- Keeps a clutch bell at its height on a vertical 10 mm shaft, just under a ball bearing.
- Datum is the bearing's lower face. The bearing's inner ring is 15.1 mm across and turns with the shaft.
- The bell's hub ends 3.0 mm below the datum. A roller freewheel, 14 mm outside, sits flush in that end of the hub. A shim and a circlip on the shaft hold it from below.
- When an engine stops, the shaft runs on at 10,700 rpm inside the standing bell. The freewheel must then overrun without being pinched endways.
- End load is light: only the bell pushing upward.
- Surroundings are warm, with clutch dust.
- 40 a year.

The gap is 3.0 mm, and filling it would clamp the freewheel against the shim below it. I make the ring 2.7 mm long, which leaves 0.3 mm of float for overrunning.

The bore is 10.1 mm, so the ring slides onto the 10 mm shaft by hand. The outside is 13.4 mm. That keeps it within the bearing's 15.1 mm inner ring, so it can't rub on the seal or the outer ring. It is also smaller than the 14 mm freewheel, so it meets the freewheel's end and not the bell.

At overrun one face slides at full shaft speed, so I choose 42CrMo4 steel over aluminium for wear. The ring is turned and parted from bar, with 0.2 mm chamfers so that no burr holds it off its faces.

The part in CadQuery (millimetres):

```python
"""Bell spacer. z points up from its lower face, which rests on the freewheel 3.0 mm below the datum."""

import cadquery as cq

SHAFT_D = 10
BELL_FLOAT = 0.3  # lets the freewheel overrun

bore_d = SHAFT_D + 0.1
outer_d = 13.4
height = 3 - BELL_FLOAT
edge = 0.2

result = (
    cq.Workplane("XY")
    .circle(outer_d / 2)
    .circle(bore_d / 2)
    .extrude(height)
    .faces("<Z or >Z")
    .edges()
    .chamfer(edge)
)
```
